- A cross plate inside a box-shaped track frame. It keeps the box square, and most of them carry on the web of a cross beam that meets the frame from one side.
- Datum: underside of the top plate, mid-width.
- Side walls' inner faces: 120 mm left and right, structural steel, with a seam along each upper corner.
- Beam webs: 8 mm thick, two to a beam. The beams reach from the datum's level to 200 mm below it. Those of the middle and rear beams are each in line with one cross plate.
- Worst load from one web: 28 kN of shear and 3.6 kN m of bending.
- Floor sheets butt against the plate from front and rear (at the foremost plate from the rear only), with their undersides 160 mm below the datum. They go in later, from below.
- Track rollers reach up to 179 mm below the datum.
- Yearly need: 1,500.

The plate continues the beam's web through the box, so its thickness follows the web: 10 mm behind 8 mm, which leaves a little room for misalignment. The beam reaches 30 mm lower than the plate and has only the wall behind it there, so the sums count the plate's own height alone. At the wall, where the load comes in, the cut corner leaves 155 mm of it: the shear is 28,000 / 1,550 = 18 MPa, and the bending 3.6 kN m / 40,000 mm³ = 90 MPa. S355 carries that easily and welds to the rest of the frame.

The height comes from below. The lower edge stands 10 mm under the floor sheets, so there is a ledge for their welds, and still clears the rollers by 9 mm. The width is the full 240 mm between the walls.

The two upper corners are cut off by 15 mm to pass over the long seams. It is a plain laser-cut blank with no holes, the same for every place in the frame.

The model, in CadQuery:

```python
"""Diaphragm. x runs across from mid-width and y is the height above the ground; the underside of the top plate lies at y = 395."""

import cadquery as cq

PLATE = 10
TOP_T = 15
FRAME_TOP = 410
WALL_X = 120  # inner face of both walls
WEB_BOTTOM, WEB_SNIPE = 225, 15  # cross plates inside the box

# Fills the box above the rollers; the top corners clear the seams.
result = (
    cq.Workplane("XY", origin=(0, WEB_BOTTOM, 0))
    .box(2 * WALL_X, FRAME_TOP - TOP_T - WEB_BOTTOM, PLATE, centered=(True, False, False))
    .edges("|Z and >Y")
    .chamfer(WEB_SNIPE)
)
```
